A round radar, 74 mm across and about 0.4 kg with its dome, stands up through the nose hood of a spraying drone and has to be held to that hood from inside; 20,000 drones are built a year. With the radar's axis and flat base as datum, the base has M4 threads 26 mm to each side and a cable leaving at its centre, and the hood has two 19 mm bosses with holes for M4, 72 mm to each side, ending in the plane of the base. Full thrust puts about 15 N on the joint, which sits inside a closed bay.

Radar base and hood bosses end in one plane, so a flat plate joins them and no bend is needed. At 20,000 a year a compound die pierces and blanks it in one stroke from 2 mm 5052-H32. Tumbling takes off the burrs.

- The plate is 164 × 40 mm. Its ends run 10 mm past the outer holes, so each 19 mm boss bears fully.
- Half of the 15 N acts over the 46 mm between a radar screw and a hood screw. That is 345 N mm on a section 35.5 mm wide beside the hole, or 15 MPa. Beside the window, where 16 mm is left, it would be 32 MPa if the radar lent no stiffness. This alloy carries either easily.
- A 24 mm window in the middle lets the cable out.
- All four screw holes are 4.5 mm, so the M4 screws find both neighbours without fitting.

CAD program (build123d, mm):

```python
"""Radar bracket. Z = 0 is its underside; the radar's flat base and the hood's bosses bear on Z = 2."""

import math
from build123d import *

CLEAR = {3: 3.4, 4: 4.5, 5: 5.5, 6: 6.6}
RADAR_SCREW_X = 72
RADAR_FOOT_X = 26
RADAR_BRACKET = (164, 40, 2, 24, 8)
ADD = Mode.ADD
CUT = Mode.SUBTRACT
UP = (0, 0, 1)
SIDES = (1, -1)


def tan(angle):
    return math.tan(math.radians(angle))


def rect(x0, x1, y0, y1, r=0):
    (x0, x1), (y0, y1) = sorted((x0, x1)), sorted((y0, y1))
    return [(x0, y0, r), (x1, y0, r), (x1, y1, r), (x0, y1, r)]


def oblong(length, width, r=0, at=(0, 0)):
    return rect(at[0] - length / 2, at[0] + length / 2, at[1] - width / 2, at[1] + width / 2, r)


def figure(outline, inset=0):
    """The sketch of an outline of corners (x, y) or (x, y, radius), set in all round by inset."""
    points = [Vector(*p[:2]) for p in outline]
    radii = [p[2] if len(p) > 2 else 0 for p in outline]
    if sum(a.cross(b).Z for a, b in zip(points, points[1:] + points[:1])) < 0:
        points, radii = points[::-1], radii[::-1]
    corners = []
    for k, (point, radius) in enumerate(zip(points, radii)):
        before, after = (point - points[k - 1]).normalized(), (points[(k + 1) % len(points)] - point).normalized()
        half = math.atan2(before.cross(after).Z, before.dot(after)) / 2
        inward = Vector(UP).cross(before + after).normalized()
        point += inward * (inset / math.cos(half))
        if radius:
            radius = max(radius - inset * math.copysign(1, half), 0.2)
            run, rise = radius * abs(math.tan(half)), math.copysign(radius / math.cos(half) - radius, half)
            corners.append([point - before * run, point + inward * rise, point + after * run])
        else:
            corners.append([point])
    edges = []
    for corner, following in zip(corners, corners[1:] + corners[:1]):
        if len(corner) == 3:
            edges.append(Edge.make_three_point_arc(*corner))
        if (following[0] - corner[-1]).length > 1e-5:
            edges.append(Edge.make_line(corner[-1], following[0]))
    return Face(Wire(edges))


def pad(outline, z0, z1, draft=0, mode=ADD, on=Plane.XY, inset=0):
    """Extrudes an outline from z0 to z1 over a plane; it narrows by the draft on the way."""
    wide, narrow = (z0, z1) if draft >= 0 else (z1, z0)
    way, high = math.copysign(1, narrow - wide), abs(z1 - z0)
    with BuildPart() as upright:
        extrude(figure([(p[0], way * p[1], *p[2:]) for p in outline], inset + min(0, high * tan(draft))), high, taper=abs(draft))
    add(Plane(on.offset(wide).origin, on.x_dir, on.z_dir * way).location * upright.part, mode=mode)


def posts(spots, d, z0, z1, draft=0, mode=ADD, on=Plane.XY):
    """Round bosses or cored holes, d across at z0; they narrow by the draft toward z1."""
    high, foot = abs(z1 - z0), (Align.CENTER, Align.CENTER, Align.MIN)
    with Locations(*[Plane(on.from_local_coords((*p, z0)), on.x_dir, on.z_dir * (z1 - z0)) for p in spots]):
        if draft:
            Cone(d / 2, d / 2 - high * tan(draft), high, align=foot, mode=mode)
        else:
            Cylinder(d / 2, high, align=foot, mode=mode)


def disc(d, z0, z1, draft=0, mode=ADD, on=Plane.XY):
    posts([(0, 0)], d, z0, z1, draft, mode, on)


RADAR_BRACKET_HOLES = [(side * x, 0) for x in (RADAR_FOOT_X, RADAR_SCREW_X) for side in SIDES]

long, wide, thick, window, corner = RADAR_BRACKET
with BuildPart() as part:
    pad(oblong(long, wide, corner), 0, thick)
    posts(RADAR_BRACKET_HOLES, CLEAR[4], 0, thick, mode=CUT)
    disc(window, 0, thick, mode=CUT)

result = part.part
```
